A robot's elbow gear is a steel cup that opens upward and holds 15 g of grease. Air must pass between the cup and a 3 mm vent hole in the shaft below it, without grease draining out. This part carries the air past the grease.

The datum is the shaft's end face inside the cup. The vent hole lies 4 mm off the shaft's axis, and its mouth is reamed to 4 mm for a depth of 7. A spacer above the face leaves a hole of 4.5 mm. Grease stands up to 11 mm over the face. The end of the motor's shaft spins 17 mm over it, directly above the vent. There is no load but the grease's movement. We need 1,500 a year.

The mouth has to be above 11 mm of grease and below a shaft that spins at 17 mm. I put it at 15: 4 mm over the grease and 2 mm under the shaft. With 7 mm in the reamed seat the pipe is 22 mm long.

It is turned and drilled from free-cutting brass rod, a short job on a bar lathe. The outside is 4.04 mm, so it presses into the 4 mm seat and needs no thread or glue near the gear. It also passes the spacer's 4.5 mm hole. The 2.5 mm bore leaves a wall of about 0.8 mm, enough to be pressed in without folding. The lower edge has a 0.3 mm chamfer to start it straight.

The part in build123d (millimetres):

```python
"""Vent pipe, built about its own axis; z = 0 at its lower end, 7 under the shaft's end face."""

import math
from build123d import *

STANDS = (Align.CENTER, Align.CENTER, Align.MIN)
PITCH = {3: 0.5, 4: 0.7, 5: 0.8, 6: 1.0, 8: 1.25, 10: 1.5}
TAP_DRILL = {3: 2.5, 4: 3.3, 5: 4.2, 6: 5.0, 8: 6.8, 10: 8.5}
TIGHT = 0.04  # on the diameter of a seat that is pressed in
PIPE_D = 4
PIPE_BORE = 2.5
PIPE_L = 22


def outline(profile):
    """The corners of a turned section; a third number breaks that corner by a chamfer."""
    points = []
    for before, here, after in zip([profile[-1], *profile], profile, [*profile[1:], profile[0]]):
        if len(here) == 2:
            points.append(here)
            continue
        for other in (before, after):
            share = here[2] / math.dist(here[:2], other[:2])
            points.append((here[0] + (other[0] - here[0]) * share, here[1] + (other[1] - here[1]) * share))
    return points


def turn(profile, mode=Mode.ADD):
    """Revolves a section of (radius, height) about z."""
    with BuildSketch(Plane.XZ) as section:
        Polygon(*outline(profile), align=None)
    revolve(section.sketch, Axis.Z, mode=mode)


def drill_depth(holes):
    """A blind thread or reamed hole is drilled deeper, for the tool's lead."""
    if holes.through or holes.kind in ("drilled", "sunk"):
        return holes.depth
    return holes.depth + (2 * PITCH[holes.d] if holes.kind == "tapped" else 1)


def core_drill(holes):
    return {"tapped": TAP_DRILL.get(holes.d), "reamed": holes.d - 0.2}.get(holes.kind, holes.d)


def drill(*table):
    for holes in table:
        with Locations(*(Plane(at, z_dir=holes.way).location for at in holes.at)):
            Cylinder(holes.d / 2, holes.depth, align=STANDS, mode=Mode.SUBTRACT)
            if drill_depth(holes) > holes.depth:
                Cylinder(core_drill(holes) / 2, drill_depth(holes), align=STANDS, mode=Mode.SUBTRACT)


def turned(profile, *holes):
    with BuildPart() as piece:
        turn(profile)
        drill(*holes)
    return piece.part


VENT_PIPE = [(PIPE_BORE / 2, 0), ((PIPE_D + TIGHT) / 2, 0, 0.3), ((PIPE_D + TIGHT) / 2, PIPE_L), (PIPE_BORE / 2, PIPE_L)]

result = turned(VENT_PIPE)
```
